- Purpose: holds an encoder circuit board at the rear of a small gearmotor, and keeps passing ribbon cables off the spinning encoder disc.
- Datum: motor axis at its rear face; x toward the board, z away from the motor.
- Motor: a 10 mm boss on the axis, 3 mm high; M3 threads at y = ±11 mm, 5 mm deep.
- Board: lies square to x, with the face toward the motor axis at x = 33, and has holes at y = ±10, z = 3.
- Disc: 50 mm across, from z = 12. Its 15 mm hub starts at z = 7.
- Ribbons pass on the -y side, across about 40 mm.
- Load: 30 N along z when a plug is pushed in, 29 mm from the axis.
- One per arm, 300 a year, used indoors.

A single flat plate can do both jobs, so I laser-cut it from 6 mm 6061 and finish the holes in a jig. At 6 mm it stays clear of the disc's hub at 7 mm, and its edge is thick enough for the board's two M3 threads, with 1.5 mm of metal on each side.

The upright is 30 mm wide and ends at x = 33, where the board sits. A reamed 10 mm bore centres it on the motor's boss, and two 3.4 mm holes take the screws. Across these three holes the upright alone leaves 13.2 mm of width. Pushing in a plug stresses that to 30 × 29 / 79 = 11 MPa.

On the ribbon side the plate grows into a lobe 40 mm wide with an edge radius of 29 mm. That is 4 mm beyond the disc, so a sagging ribbon rests on the plate's edge. Its corners are rounded to 1.5 mm. Square rims along both faces of that edge would chafe a ribbon that shifts as the arm moves, so after cutting I round both to 0.5 mm round the lobe.

The part in CadQuery (millimetres):

```python
"""Guard bracket."""

import cadquery as cq

WALL_T = 6
LEAD_IN = 0.4
CORNER = 1.5
PITCH = {2: 0.4, 3: 0.5, 4: 0.7, 5: 0.8}
CLEAR = {3: 3.4, 4: 4.5, 6: 6.6}
DISC = 50
REAR_BOSS = 10
REAR_RING = 11
BOARD_GAP = 8
BOARD_HOLES = 20
BRACKET_W, BRACKET_TAIL = 30, 8
GUARD_PROUD, GUARD_W = 4, 40  # how far the plate stands beyond the disc where the ribbons pass, and over what width
RIM = 0.5  # radius of both rims round the lobe, so that they don't chafe the ribbons

board_height = DISC / 2 + BOARD_GAP
reach = DISC / 2 + GUARD_PROUD
t = WALL_T


def tapped_hole(d, depth):
    """A tapped hole along -X from the origin, with the tap drill's deeper, pointed end."""
    core, full_depth = d - PITCH[d], depth + 3 * PITCH[d]
    return (
        cq.Workplane("XY")
        .polyline([
            (0, 0),
            (0, d / 2),
            (-depth, d / 2),
            (-depth, core / 2),
            (-full_depth, core / 2),
            (-full_depth - 0.3 * core, 0),
        ])
        .close()
        .revolve(360, (0, 0, 0), (1, 0, 0))
    )


lobe_limits = (
    cq.Workplane("XY")
    .moveTo(-GUARD_W / 2, -reach - 1)
    .lineTo(GUARD_W / 2, -reach - 1)
    .lineTo(GUARD_W / 2, -BRACKET_W / 4)
    .lineTo(-GUARD_W / 2, -BRACKET_W / 4)
    .close()
    .extrude(t)
)
lobe = (
    cq.Workplane("XY")
    .circle(reach)
    .extrude(t)
    .intersect(lobe_limits)
    .edges("|Z")
    .fillet(CORNER)
    .faces("<Z or >Z")
    .edges()
    .fillet(RIM)
)

upright = (
    cq.Workplane("XY")
    .center((board_height - BRACKET_TAIL) / 2, 0)
    .rect(board_height + BRACKET_TAIL, BRACKET_W)
    .extrude(t)
    .edges("|Z")
    .fillet(CORNER)
)

piece = (
    lobe.union(upright)
    .faces(">Z")
    .workplane(origin=(0, 0, t))
    .cskHole(REAR_BOSS, REAR_BOSS + 2 * LEAD_IN, 90)
    .faces(">Z")
    .workplane(origin=(0, 0, t))
    .pushPoints([(0, REAR_RING), (0, -REAR_RING)])
    .hole(CLEAR[3])
)

for side in (-1, 1):
    piece = piece.cut(tapped_hole(3, 6).translate((board_height, side * BOARD_HOLES / 2, t / 2)))

result = piece
```
